This tube is the fixed inner part of a drone's arm. It joins the centre frame to a folding joint and carries the arm's cables. Distances run outward along the arm from the aircraft's centre.

- Inner seat: bore 60.3 mm from 305 to 400 mm, with a shoulder at 305.
- Outer seat: bore 60.3 mm from 593 to 662 mm, with a shoulder at 662.
- Both seats are bonded. An M5 screw pegs each bond: one at 360 mm from the side (level, to the left looking outward), one at 610 mm from below.
- A sealed electrical socket, 54.7 mm in diameter, is potted inside from 592 to 628 mm.
- Four 9 mm power cables and a 6 mm signal cable pass through.
- Load: 1,000 N upward at 1,300 mm.
- Outdoors, with spray and soot.
- 240 a year.

The seats fix the outside at 60 mm, which leaves 0.15 mm a side for adhesive. The potted socket needs a bore of at least 54.7 mm, so a 2.5 mm wall with its 55 mm bore is the thickest standard one that fits.

The highest bending is at the mouth of the inner seat: 1,000 N × 900 mm = 900 N m. The section modulus is 6,230 mm³, so the stress is 144 MPa. 7075-T6, with a yield near 500 MPa, leaves a factor above three.

The tube is sawn square to 357 mm, so it reaches both shoulders. Two 5.2 mm holes, each through one wall only, let the M5 peg screws pass. The side hole lies near the neutral axis. The lower one lies on the tension side, but inside the outer seat, where the sleeve shares the load. Paint protects the surface between the seats.

CAD program (build123d, mm):

```python
"""Root tube."""

from build123d import *

TUBE_D, TUBE_WALL = 60, 2.5
ROOT_TUBE_R = 305
HINGE_R = 672
SLEEVE_SHOULDER = 10
SLEEVE_SCREW_X, PEG_HOLE_D = 62, 5.2  # the lower peg screw lies so far inward of the hinge; both peg holes have this diameter
SOCKET_R = 280
DOWEL_X = 80


def ring(outside, inside, plane=Plane.XY):
    with BuildSketch(plane) as section:
        Circle(outside / 2)
        Circle(inside / 2, mode=Mode.SUBTRACT)
    return section.sketch


def facing(origin, way):
    """A plane for holes that are drilled against this way."""
    return Plane(origin, z_dir=way)


with BuildPart() as tube:  # origin at its inner end
    extrude(ring(TUBE_D, TUBE_D - 2 * TUBE_WALL, Plane.YZ), HINGE_R - SLEEVE_SHOULDER - ROOT_TUBE_R)
    with Locations(facing((SOCKET_R + DOWEL_X - ROOT_TUBE_R, TUBE_D / 2, 0), (0, 1, 0)), facing((HINGE_R - SLEEVE_SCREW_X - ROOT_TUBE_R, 0, -TUBE_D / 2), (0, 0, -1))):
        Hole(PEG_HOLE_D / 2, 2 * TUBE_WALL)

result = tube.part
```
